This part holds a resistor chip while spring pins measure it, and must insulate. Chips are 6.3 x 3.1 x 0.9 mm, ±0.15 in width and thickness, with 0.8 mm terminals along the long sides; they arrive along +x. From the middle of the measured chip, a metal seat 22 mm wide runs from x −26.2 to −18.5, 3 mm below the arriving chips' floor, with 2.5 mm dowels at x −22.35, y ±4.2 and M2 threads at y ±8. The same screws hold a 0.3 mm spring finger on top of the part, which stops the chip lengthwise, and over it a 1.5 mm steel plate. Pins 0.7 mm thick rise at (−1, −1.075) and (1, 1.075); others descend at the mirrored points and pass 0.4 mm below the chip's floor when it is empty. Two guide prongs, 3.96 mm wide, pass vertically at y ±6, x −15 to −9, and must be held sideways. 20 a year, up to 40 °C.

Glass-filled PPS insulates, stays stiff and hardly grows with heat, so it can hold both chip and prongs. I mill it from a block 30.2 mm long and 4.5 mm thick.

The groove is 3.35 mm wide, 0.1 more than the widest chip. The narrowest, 2.95 mm, can lie 0.2 mm off the middle, and a pin at 1.075 mm still stands 0.2 mm inside its terminal. The floor is 0.1 mm below the arriving one, and the mouth flares by 0.6 mm a side, so nothing catches.

Four 1 mm holes let both pairs of pins through, with cones below to lead the lower ones in. Beside the 8 mm wide nose, two open slots 4 mm wide take the prongs with 0.02 mm on each side, which ties the pins to the groove. Reamed holes fit the dowels, and two 2.4 mm holes pass the M2 screws.

The part in FreeCAD (millimetres):

```python
"""Nest. The middle of the measured chip lies at x 51, y 0, and the arriving chips' floor at z 12."""

import FreeCAD as App
import Part
from FreeCAD import Vector

UP = Vector(0, 0, 1)
BOTH = (-1, 1)
CLEARANCE = {2: 2.4, 2.5: 2.9, 2.9: 3.2, 3: 3.4, 4: 4.5, 5: 5.5, 6: 6.6, 8: 9, 10: 11}
DOWEL_FIT = 0.02  # a dowel's holes are reamed this much under where it holds, and over where it slips


def span(width, middle=0):
    return (middle - width / 2, middle + width / 2)


def size(ends):
    return ends[1] - ends[0]


def middle(ends):
    return (ends[0] + ends[1]) / 2


def block(xs, ys, zs):
    return Part.makeBox(size(xs), size(ys), size(zs), Vector(xs[0], ys[0], zs[0]))


def prism(corners, zs):
    points = [Vector(x, y, zs[0]) for x, y in corners]
    return Part.Face(Part.makePolygon(points + points[:1])).extrude(UP * size(zs))


def flare(mouth, width, zs):
    """Widens the chip's groove where the chip enters it along +x."""
    (x, y), half = mouth, width / 2
    side = [(x - 1, half + FLARE), (x, half + FLARE), (x + FLARE_L, half)]
    return prism([(u, y + v) for u, v in side] + [(u, y - v) for u, v in side[::-1]], zs)


CHIP_L = 6.3
CHIP_W = 3.1
CHIP_SCATTER = 0.15
CHIP_TERMINAL = 0.8
CHIP_Z = 1084  # floor of the test line
FLARE, FLARE_L = 0.6, 1.6  # of each mouth that a chip enters
TEST_Y = -150
LEG_L, FRAME_Z = 600, 125
DECK_T = 15
DECK_Z = FRAME_Z + LEG_L + DECK_T  # top of the main deck
POST_L = 185
UPPER_Z = DECK_Z + POST_L + DECK_T  # top of the upper deck
CHANNEL_MIDDLE, CHANNEL_W = 21.5, CHIP_L + 0.3  # the separating slide's channel
TABLE_X = (-105, 45)
TABLE_T = 12
PILLAR_L = 120
HEAD_AT = Vector(0, TEST_Y, UPPER_Z + PILLAR_L + TABLE_T)
FLOOR = CHIP_Z - HEAD_AT.z
CHANNEL_X = span(22, CHANNEL_MIDDLE)
SLOT_X = span(CHANNEL_W, CHANNEL_MIDDLE)
WALL_XS = (middle((CHANNEL_X[0], SLOT_X[0])), middle((SLOT_X[1], CHANNEL_X[1])))
NEST_DOWEL = 2.5
NEST_DOWELS = [(WALL_XS[1], j * 4.2) for j in BOTH]
PUSH = 30
TONGUE_TIP = SLOT_X[0] - 0.35
PROBE_X = TONGUE_TIP + PUSH + CHIP_L / 2  # middle of the chip under test
NEST_X, NEST_W, NEST_Z, NEST_FLOOR, NEST_GROOVE = (SLOT_X[1], PROBE_X + 4), 22, (9, 13.5), FLOOR - 0.1, CHIP_W + CHIP_SCATTER + 0.1
PRONG_X = (34, 43.5)
PRONG_Y = (4, 8)
PRONG_LEAD_IN = 0.5
NEST_HOLE, NEST_LEAD_IN, NEST_CLAMP_T = 1, 1.6, 1.5  # cones lead the lower pins in; a steel plate spreads the screws' load
DRAG_T = 0.3
NEST_CLAMP_Z = (NEST_Z[1] + DRAG_T, NEST_Z[1] + DRAG_T + NEST_CLAMP_T)
NEST_SCREW, NEST_SCREW_L = 2, 10
NEST_SCREWS = [Vector(WALL_XS[1], j * 8, NEST_CLAMP_Z[1]) for j in BOTH]
FRAME_T = 12
PROBE_AT = HEAD_AT + Vector(TABLE_X[1] - FRAME_T / 2, 0, 9)
PIN_X = PROBE_X - PROBE_AT.x
PIN_Y = (CHIP_W - CHIP_SCATTER - CHIP_TERMINAL) / 2  # 0.2 inside its terminal, even on the narrowest chip at either wall
PINS = [(PIN_X + s, -PIN_Y * s) for s in BOTH]  # on a diagonal, so that the upper pair passes the lower when no chip is there

(x0, x1), w, (root, horn), (nose, outer), lead = NEST_X, NEST_W / 2 - 0.05, PRONG_X, PRONG_Y, PRONG_LEAD_IN
side = [(x0, w), (horn, w), (horn, outer + lead), (horn - 2 * lead, outer), (root, outer), (root, nose), (x1 - 2 * lead, nose), (x1, nose - lead)]
nest = prism(side + [(x, -y) for x, y in side[::-1]], NEST_Z)
for x, radius in ((x0, 2.5), (root, 1.6)):
    # upright edges are the only ones centred at mid height
    corners = [e for e in nest.Edges
               if abs(e.CenterOfMass.x - x) < 1e-3 and abs(e.CenterOfMass.z - middle(NEST_Z)) < 1e-3]
    nest = nest.makeFillet(radius, corners)

nest = nest.cut(block(NEST_X, span(NEST_GROOVE), (NEST_FLOOR, NEST_Z[1])))
nest = nest.cut(flare((x0, 0), NEST_GROOVE, (NEST_FLOOR, NEST_Z[1])))
for x, y in PINS:
    for j in BOTH:
        at = Vector(x + PROBE_AT.x, j * y, NEST_Z[0])
        nest = nest.cut(Part.makeCylinder(NEST_HOLE / 2, size(NEST_Z), at))
        nest = nest.cut(Part.makeCone(NEST_LEAD_IN / 2, NEST_HOLE / 2, (NEST_LEAD_IN - NEST_HOLE) / 2, at))
for x, y in NEST_DOWELS:
    nest = nest.cut(Part.makeCylinder((NEST_DOWEL + DOWEL_FIT) / 2, NEST_Z[1], Vector(x, y, 0)))
for seat in NEST_SCREWS:
    nest = nest.cut(Part.makeCylinder(CLEARANCE[NEST_SCREW] / 2, NEST_SCREW_L, seat, -UP))

result = nest.removeSplitter()
Part.show(result)
```
